We need the standing body of a robot's base reducer, 3,000 a year. Heights are from the base face, angles from +x.

- Base: M16 screws on 276 mm at 24, 48, 72 and 96 degrees, repeated every 120; 12 mm dowels at 84 and 276 degrees; a 152 mm spigot, 6 high.
- A seal lip runs on 320 mm at height 16.5.
- A main bearing, bore 305, sits from 24 to 46; the arm's load runs round it.
- Three crank bearings, 47 mm outside, stand at radius 123 and 0, 120 and 240 degrees, from 27.5 up.
- Discs orbit by 2.2 mm between 46 and 84. Their openings, centred at 60, 180 and 300 degrees, span radius 79 to 146, and from 68 degrees inside to 66 outside.
- An end plate lies at 84, without play but removable. The joint sees 95 kN of shear, and 129 in an emergency stop.
- A cable tube needs a 124 mm bore and six M6 threads on 138 mm, at 20.

Oil must drain to the base face.

The end plate can only be reached through the discs' openings, so three posts rise from a round body. They span radius 82 to 143 and 64 degrees, which leaves 3 mm round each for an orbit of 2.2.

Body and posts are one sand casting in ductile iron; from solid, the space between the posts would all be chips. Pockets 34 mm deep, with 4 degrees of draft, thin the heavy metal under the posts and save about 0.9 kg each.

Each post has three M16 threads, 29 mm deep, and a hole for a 16 mm taper pin. The pins remove the play and take what friction can't hold in an emergency stop. One stands on the other side of its post, so the plate fits one way only.

The bearing's seat is ground to 305.08 mm, tight because the load runs round it. The seal's track starts with a 30 degree lead-in, 5.5 mm deep. A drain runs down each post to a plugged thread.

CAD program (CadQuery, mm):

```python
"""Carrier."""

from math import cos, radians, sin, tan
import cadquery as cq

LEAD_IN = 1  # at seats and spigots
EDGE = 0.5
PRESS = 0.02
MAIN_PRESS = 0.08  # the arm's moment runs round the main bearings' inner rings; they go on at 80 C
CAST_FILLET = 3
MODULE = 2
CENTRE_TEETH = 78
CRANK_TEETH = 45
CRANKS = 3
CRANK_R = MODULE * (CENTRE_TEETH + CRANK_TEETH) / 2
PIN_BAND = 38  # between the outer rings of the main bearings
MAIN_BORE = 305
MAIN_W = 22
MAIN_JOURNAL_D = MAIN_BORE + MAIN_PRESS
TAPER_OD = 47
TAPER_W = 17
TRACK_D = 320
TRACK_LEAD_IN, TRACK_LEAD_ANGLE = 5.5, 30  # for the main seal's lip, to DIN 3760
TRACK_LEAD_L = TRACK_LEAD_IN / tan(radians(TRACK_LEAD_ANGLE))
TRACK_H = 24
CARRIER_T = TRACK_H + MAIN_W
POST_TOP = CARRIER_T + PIN_BAND
POST_IN, POST_OUT, POST_SPAN, POST_CORNER = 82, 143, 64, 12
POST_ANGLES = [(k + 0.5) * 360 / CRANKS for k in range(CRANKS)]
POST_SCREWS = [(124, -21), (101, 0), (124, 21)]  # radius, and angle from the middle of a post
POST_SCREW_D = 16
POST_THREAD = 29
POST_DRILL = 35
DOWEL_R, DOWEL_ANGLES = 99, (19, 19, -19)
DOWEL_D = 16
DOWEL_TAPER = 1 / 50
DOWEL_DEPTH = 22
DOWEL_SEAT = 25
DOWEL_CORE = 15.5
DOWEL_DRILL = 30
DRAIN_R, DRAIN_D, DRAIN_INLET_D, DRAIN_INLET_Z = 134, 7.5, 5, CARRIER_T + 3  # oil drains down end plate and posts, with an inlet at each post's foot
PLUG_D = 10
PLUG_PITCH = 1
PLUG_THREAD = 10
PLUG_DRILL = 12
BASE_CIRCLE, BASE_ANGLES = 276, (-36, -12, 12, 36)  # twelve M16 screws of the robot's base
BASE_SCREW_D, BASE_THREAD, BASE_DRILL = 16, 28, 35
BASE_DOWEL_D, BASE_DOWEL_DEPTH, BASE_DOWEL_ANGLES = 12, 18, (84, 276)  # H7, for two dowels of the base, which keep the axis's zero
POCKET_IN, POCKET_OUT, POCKET_SPAN, POCKET_CORNER, POCKET_DEPTH, POCKET_DRAFT = 86, 120, 70, 12, 34, 4
CARRIER_BORE, RECESS_D, RECESS_DEPTH = 124, 152, 20  # the recess is H7, and takes a spigot of the base up to 6 high
WASHER_T = 1.52
JOURNAL_L = TAPER_W + WASHER_T
CRANK_Z = CARRIER_T - JOURNAL_L
BORE_CLIP_T, BORE_GROOVE_D, BORE_GROOVE_W = 1.75, 49.5, 1.85  # DIN 472, 47
TUBE_CIRCLE = 138
TUBE_SCREWS = 6
TUBE_SCREW_D = 6
TUBE_THREAD, TUBE_DRILL = 12, 16
TAP_DRILL = {5: 4.2, 6: 5, 8: 6.8, 10: 8.5, 12: 10.2, 16: 14}
DRILL_POINT = 140


def polar(r, angle):
    return r * cos(radians(angle)), r * sin(radians(angle))


def evenly(count, start=0):
    return [start + 360 * k / count for k in range(count)]


CRANK_AT = [polar(CRANK_R, a) for a in evenly(CRANKS)]
POST_SCREW_AT = [polar(r, post + a) for post in POST_ANGLES for r, a in POST_SCREWS]
DOWEL_AT = [polar(DOWEL_R, post + a) for post, a in zip(POST_ANGLES, DOWEL_ANGLES)]
DRAIN_AT = [polar(DRAIN_R, post) for post in POST_ANGLES]
BASE_AT = [polar(BASE_CIRCLE / 2, post + a) for post in POST_ANGLES for a in BASE_ANGLES]
BASE_DOWEL_AT = [polar(BASE_CIRCLE / 2, a) for a in BASE_DOWEL_ANGLES]
TUBE_SCREW_AT = [polar(TUBE_CIRCLE / 2, a) for a in evenly(TUBE_SCREWS, 30)]


def turned(*corners):
    """A solid of revolution about the z axis. A corner of its half section is (r, z)."""
    return cq.Workplane("XZ").polyline(corners).close().revolve(360, (0, 0, 0), (0, 1, 0))


def blind_hole(d, depth, core=None, drill=None):
    """A blind hole that goes down from z = 0: countersink, full size to depth, core hole and drill point."""
    steps = [(core / 2, -depth), (core / 2, -drill)] if core else []
    tip = (drill or depth) + (core or d) / 2 / tan(radians(DRILL_POINT / 2))
    return turned((0, 0), (d / 2 + EDGE, 0), (d / 2, -EDGE), (d / 2, -depth), *steps, (0, -tip))


def tapped_hole(d, thread, drill):
    return blind_hole(d, thread, TAP_DRILL[d], drill)


def dowel_seat(height):
    """A corner (r, z) of a taper pin's hole, at a height above the posts' tops."""
    return (DOWEL_D + (DOWEL_DEPTH + height) * DOWEL_TAPER - PRESS) / 2, height


def kidney(r_in, r_out, span, corner):
    """A ring sector about +x with round corners."""
    return (
        cq.Sketch()
        .segment(polar(r_in, -span / 2), polar(r_out, -span / 2))
        .arc((r_out, 0), polar(r_out, span / 2))
        .segment(polar(r_in, span / 2))
        .arc((r_in, 0), polar(r_in, -span / 2))
        .assemble()
        .vertices()
        .fillet(corner)
    )


def carrier_pocket():
    """A cast pocket under a post, about +x."""
    return (
        cq.Workplane("XY")
        .placeSketch(kidney(POCKET_IN, POCKET_OUT, POCKET_SPAN, POCKET_CORNER))
        .extrude(POCKET_DEPTH, taper=POCKET_DRAFT)
        .faces(">Z")
        .edges()
        .fillet(CAST_FILLET)
    )


def at_height(z, places, tool):
    """Copies of a tool at places (x, y)."""
    shape = tool.val()
    return cq.Workplane("XY", origin=(0, 0, z)).pushPoints(places).eachpoint(lambda loc: shape.moved(loc), True)


def upward(hole):
    """A hole that goes up from z = 0."""
    return hole.rotate((0, 0, 0), (1, 0, 0), 180)


def about_axis(body, angle):
    return body.rotate((0, 0, 0), (0, 0, 1), angle)


pocket = carrier_pocket()
taper = turned((0, 0), dowel_seat(0), dowel_seat(-DOWEL_SEAT), (0, -DOWEL_SEAT))
post = (
    cq.Workplane("XY", origin=(0, 0, CARRIER_T))
    .placeSketch(kidney(POST_IN, POST_OUT, POST_SPAN, POST_CORNER))
    .extrude(PIN_BAND)
)
groove_z = CRANK_Z - BORE_CLIP_T
crank_bore = turned(
    (0, 0), (TAPER_OD / 2 + EDGE, 0), (TAPER_OD / 2, EDGE),
    (TAPER_OD / 2, groove_z), (BORE_GROOVE_D / 2, groove_z),
    (BORE_GROOVE_D / 2, groove_z + BORE_GROOVE_W), (TAPER_OD / 2, groove_z + BORE_GROOVE_W),
    (TAPER_OD / 2, CARRIER_T - EDGE), (TAPER_OD / 2 + EDGE, CARRIER_T), (0, CARRIER_T))
drain_inlet = (
    cq.Workplane("YZ", origin=(DRAIN_R, 0, DRAIN_INLET_Z))
    .circle(DRAIN_INLET_D / 2)
    .extrude(TRACK_D / 2 - DRAIN_R)
)

carrier = turned(
    (RECESS_D / 2, LEAD_IN), (RECESS_D / 2 + LEAD_IN, 0),
    (TRACK_D / 2 - TRACK_LEAD_IN, 0), (TRACK_D / 2, TRACK_LEAD_L), (TRACK_D / 2, TRACK_H),
    (MAIN_JOURNAL_D / 2, TRACK_H), (MAIN_JOURNAL_D / 2, CARRIER_T - LEAD_IN), (MAIN_JOURNAL_D / 2 - LEAD_IN, CARRIER_T),
    (CARRIER_BORE / 2, CARRIER_T), (CARRIER_BORE / 2, RECESS_DEPTH + LEAD_IN), (CARRIER_BORE / 2 + LEAD_IN, RECESS_DEPTH),
    (RECESS_D / 2, RECESS_DEPTH))
for a in POST_ANGLES:
    carrier = carrier.union(about_axis(post, a)).cut(about_axis(pocket, a))

carrier = (
    carrier
    .cut(at_height(0, CRANK_AT, crank_bore))
    .cut(at_height(POST_TOP, POST_SCREW_AT, tapped_hole(POST_SCREW_D, POST_THREAD, POST_DRILL)))
    .cut(at_height(POST_TOP, DOWEL_AT, blind_hole(DOWEL_CORE, DOWEL_DRILL)))
    .cut(at_height(POST_TOP, DOWEL_AT, taper))
    .cut(at_height(0, DRAIN_AT, upward(blind_hole(PLUG_D, PLUG_THREAD, PLUG_D - PLUG_PITCH, PLUG_DRILL))))
    .cut(cq.Workplane("XY").pushPoints(DRAIN_AT).circle(DRAIN_D / 2).extrude(POST_TOP))
)
for a in POST_ANGLES:
    carrier = carrier.cut(about_axis(drain_inlet, a))

carrier = (
    carrier
    .cut(at_height(0, BASE_AT, upward(tapped_hole(BASE_SCREW_D, BASE_THREAD, BASE_DRILL))))
    .cut(at_height(0, BASE_DOWEL_AT, upward(blind_hole(BASE_DOWEL_D, BASE_DOWEL_DEPTH))))
    .cut(at_height(RECESS_DEPTH, TUBE_SCREW_AT, upward(tapped_hole(TUBE_SCREW_D, TUBE_THREAD, TUBE_DRILL))))
)

result = carrier
```
